- Holds the top of a pool robot to its bowl; opened by one finger, without tools.
- Datum: centre of the pin from which it hangs; "in" is toward the robot's middle. Sizes in mm.
- Pin: 2 across, horizontal, carried by a middle lug 3.6 wide and two outer lugs whose inner faces are 16.1 from the middle. The lid's rim is 3.4 above the pin and reaches 4.5 outward; nothing may stand out beyond it.
- Ledge on the bowl: an arc of radius 16 about the pin, from 24° to 47° inward from plumb, with a relief behind it.
- Recess in the bowl: 40.8 wide, its back 24.5 in from the pin. The bowl is round, with its axis 145.5 in from the pin. Its skin is 2.8 outside the pin at 3.3 below it, and 6.2 inside the pin at 26.2 below it.
- Load: 70 N down from the ledge when the full robot is jerked. Swing: 106°.
- Wet, with sand. 100,000 a year.

The hook must flex at every opening yet carry 70 N, so the latch is acetal, moulded along the pin's axis. That way hook and clip need no slides. Only the gap for the lid's middle lug needs one, drawn upward.

The hook's seat is an arc of radius 16 mm about the pin. The load therefore points through the pin and can't swing the latch open. Only a 0.6 mm bead behind the ledge has to be snapped over.

The hook is 22 mm wide and tapers from about 2 mm to 1 mm, which spreads the bending; its root is filleted. The strain in opening is estimated at 1.2%. Under load the root sees about 86 N x 5.1 mm / 15 mm³ = 29 MPa.

The knuckle clips on the pin through a 1.6 mm throat, and a gap clears the middle lug. The face lies flush with the bowl. Its foot ends in a finger lip 38 mm wide, which stays inside the lid's rim.

The part in CadQuery (millimetres):

```python
"""Latch. About its pin, which lies along z. Its face is flush with the bowl's."""

import math
import cadquery as cq

DRAFT, CORE_DRAFT = 1.0, 0.6
PLAY = 0.2
HINGE_PIN = 2.0
LID_R, RIM_Z = 150.0, 72.0
BOWL_R, BOWL_LEAN, BOWL_SIDE_R, BOWL_CORNER_R = 149.7, 10.0, 97.0, 24.0
BOWL_Z = 12.0  # the bowl's underside, above the pool's floor
LATCH_X = 145.5
LATCH_Z = 68.6
LATCH_W = 40.0
LATCH_KNUCKLE_W = 31.4
LATCH_KNUCKLE_R = 3.0
MIDDLE_LUG_W = 3.6  # it carries the middle of the pin
LATCH_BACK = [(144.6, 65.3), (143.2, 60.0), (141.1, 54.0), (135.6, 42.4)]
LATCH_LIP_X, LATCH_LIP_W, LATCH_LIP_T, LATCH_LIP_CORNER, LATCH_LIP_BLEND = 144.2, 38.0, 2.8, 4.0, 2.0
HOOK_R, HOOK_T, HOOK_TIP_T, HOOK_W, HOOK_FILLETS = 16.0, 2.0, 1.0, 22.0, (0.8, 1.5)
HOOK_ROOT, HOOK_BEAD, HOOK_TIP, HOOK_CATCH = 12.0, 52.0, 59.0, 0.6
LEDGE_FROM, LEDGE_TO = 24.0, 47.0
CLIP_THROAT, CLIP_ANGLE = 1.6, 42.0  # the knuckle snaps on its pin


def slope(angle):
    return math.tan(math.radians(angle))


def polar(r, angle):
    return r * math.cos(math.radians(angle)), r * math.sin(math.radians(angle))


def turned(*points):
    """The solid that a half section of (radius, height) points sweeps about z."""
    return cq.Workplane("XZ").polyline(points).close().revolve(360, (0, 0, 0), (0, 1, 0))


def ridged(points, width):
    """A profile that is drawn to both sides of z = 0, with draft."""
    return cq.Workplane("XY").polyline(points).close().extrude(width / 2, both=True, taper=CORE_DRAFT)


def about_pin(r, angle):
    """A place r from the latch's pin, so many degrees inward from plumb."""
    return polar(r, -90 - angle)


def hook_outline(z):
    """The hook's section: it tapers from a filleted root to the bead that snaps behind the bowl's ledge."""
    less = abs(z) * slope(CORE_DRAFT)
    inner, tip = HOOK_R + less, HOOK_TIP - math.degrees(less / HOOK_R)
    outer = [(HOOK_T + PLAY, HOOK_ROOT), ((HOOK_T + HOOK_TIP_T) / 2, (LEDGE_FROM + HOOK_BEAD) / 2), (HOOK_TIP_T, tip)]
    start, end = (cq.Vector(x - LATCH_X + PLAY, height - LATCH_Z) for x, height in LATCH_BACK[2:])
    stock = [start + (end - start) * along + cq.Vector(into, 0) for along, into in ((-0.12, 0), (0.5, 0), (0.5, 1.9), (-0.12, 1.9))]
    seat = [about_pin(inner, angle) for angle in (HOOK_ROOT, LEDGE_FROM, LEDGE_TO + 0.5)]
    back = [about_pin(HOOK_R + thick - less, angle) for thick, angle in outer]
    hook = (
        cq.Workplane("XY")
        .moveTo(*seat[0])
        .threePointArc(seat[1], seat[2])
        .lineTo(*about_pin(inner - HOOK_CATCH, HOOK_BEAD))
        .lineTo(*about_pin(inner + PLAY, tip))
        .lineTo(*back[2])
        .threePointArc(back[1], back[0])
        .close()
    )
    sketch = cq.Sketch().face(hook.val()).polygon([*stock, stock[0]]).clean()
    for r, radius in zip((HOOK_R, HOOK_R + HOOK_T), HOOK_FILLETS):
        corner = cq.selectors.NearestToPointSelector(about_pin(r, HOOK_ROOT + 6))
        sketch = sketch.vertices(corner).fillet(radius).reset()
    return sketch.moved(cq.Location((0, 0, z)))


def clip_outline(z):
    """The knuckle's eye, and the throat through which it snaps on its pin."""
    more = abs(z) * slope(CORE_DRAFT)
    r, throat, mouth = HINGE_PIN / 2 + 0.05 + more, CLIP_THROAT / 2 + more, CLIP_THROAT + more
    eye_x = math.sqrt(r ** 2 - throat ** 2)
    clip = (
        cq.Workplane("XY")
        .moveTo(eye_x, throat)
        .threePointArc((-r, 0), (eye_x, -throat))
        .lineTo(1.4, -throat)
        .lineTo(4, -mouth)
        .lineTo(4, mouth)
        .lineTo(1.4, throat)
        .close()
    )
    return cq.Sketch().face(clip.val()).moved(cq.Location((0, 0, z), (0, 0, 1), 180 - CLIP_ANGLE))


def lug_gap():
    """The gap in the knuckle for the lid's middle lug."""
    half, reach = MIDDLE_LUG_W / 2 + 2 * PLAY, 2 * LATCH_KNUCKLE_R
    depth = reach - (LATCH_BACK[0][1] - LATCH_Z - PLAY)
    grow = 2 * depth * slope(DRAFT)
    return (
        cq.Workplane("XZ", origin=(0, reach, 0))
        .rect(2 * reach + grow, 2 * half + grow)
        .extrude(depth, taper=DRAFT)
    )


def basin(wall=0.0):
    """The bowl's plain form; with a wall, the room in it."""
    lean = math.radians(BOWL_LEAN)
    centre = cq.Vector(BOWL_R - BOWL_SIDE_R * math.cos(lean), RIM_Z + BOWL_SIDE_R * math.sin(lean))
    turn = math.degrees(math.asin((centre.y - BOWL_Z - BOWL_CORNER_R) / (BOWL_SIDE_R - BOWL_CORNER_R)))
    top = RIM_Z + wall
    start = math.degrees(math.asin((centre.y - top) / (BOWL_SIDE_R - wall)))
    corner_centre = centre + cq.Vector(*polar(BOWL_SIDE_R - BOWL_CORNER_R, -turn))
    side = [centre + cq.Vector(*polar(BOWL_SIDE_R - wall, -angle)) for angle in (start, (start + turn) / 2, turn)]
    corner = [corner_centre + cq.Vector(*polar(BOWL_CORNER_R - wall, -angle)) for angle in ((turn + 90) / 2, 90)]
    return (
        cq.Workplane("XY")
        .moveTo(side[0].x, side[0].y)
        .threePointArc(side[1], side[2])
        .threePointArc(corner[0], corner[1])
        .lineTo(0, BOWL_Z + wall)
        .lineTo(0, top)
        .close()
        .revolve(360, (0, 0, 0), (0, 1, 0))
    )


def local(points):
    return [(x - LATCH_X, z - LATCH_Z) for x, z in points]


(top_x, top_z), (low_x, low_z) = LATCH_BACK[0], LATCH_BACK[-1]
half, end_r = LATCH_KNUCKLE_W / 2, LATCH_KNUCKLE_R - LATCH_KNUCKLE_W / 2 * slope(CORE_DRAFT)

body = (
    ridged(local([*LATCH_BACK, (LID_R + 1, low_z), (LID_R + 1, top_z)]), LATCH_W)
    .union(ridged(local([(LATCH_X - 1.2, LATCH_Z - 1.5), (top_x - 0.4, top_z - 1.5), (LID_R + 1, top_z - 1.5), (LID_R + 1, LATCH_Z - 2.4), (LATCH_X + 2, LATCH_Z - 0.6)]), LATCH_KNUCKLE_W - 0.4))
    .intersect(basin(PLAY).translate((-LATCH_X, -LATCH_Z, 0)))
)
knuckle = turned((0, -half), (end_r, -half), (LATCH_KNUCKLE_R, 0), (end_r, half), (0, half))
hook = cq.Workplane("XY").placeSketch(*[hook_outline(z) for z in (-HOOK_W / 2, 0, HOOK_W / 2)]).loft(ruled=True)

# the finger lip
throat, top = (low_x + 2.9, low_z + LATCH_LIP_T + 0.3), (low_x + 6, low_z + 8.5)
lip_points = local([(low_x + 1, low_z - PLAY), (LATCH_LIP_X, low_z - PLAY), (LATCH_LIP_X, low_z + LATCH_LIP_T - PLAY), throat, top, (top[0] - 1, top[1])])
lip_outline = (
    cq.Sketch()
    .polygon([*lip_points, lip_points[0]])
    .vertices(cq.selectors.NearestToPointSelector(local([throat])[0]))
    .fillet(LATCH_LIP_BLEND)
    .reset()
)
lip_corners = (
    cq.Workplane("XZ")
    .center(LATCH_LIP_X - LATCH_X - LATCH_W / 2, 0)
    .rect(LATCH_W + 0.1, LATCH_LIP_W + 0.1)
    .extrude(LATCH_W)
    .edges("|Y")
    .fillet(LATCH_LIP_CORNER)
)
lip = (
    cq.Workplane("XY")
    .placeSketch(lip_outline)
    .extrude(LATCH_LIP_W / 2, both=True, taper=CORE_DRAFT)
    .intersect(lip_corners)
)

clip = cq.Workplane("XY").placeSketch(*[clip_outline(z) for z in (-half, 0, half)]).loft(ruled=True)

result = body.union(knuckle).union(hook).union(lip).cut(clip).cut(lug_gap())
```
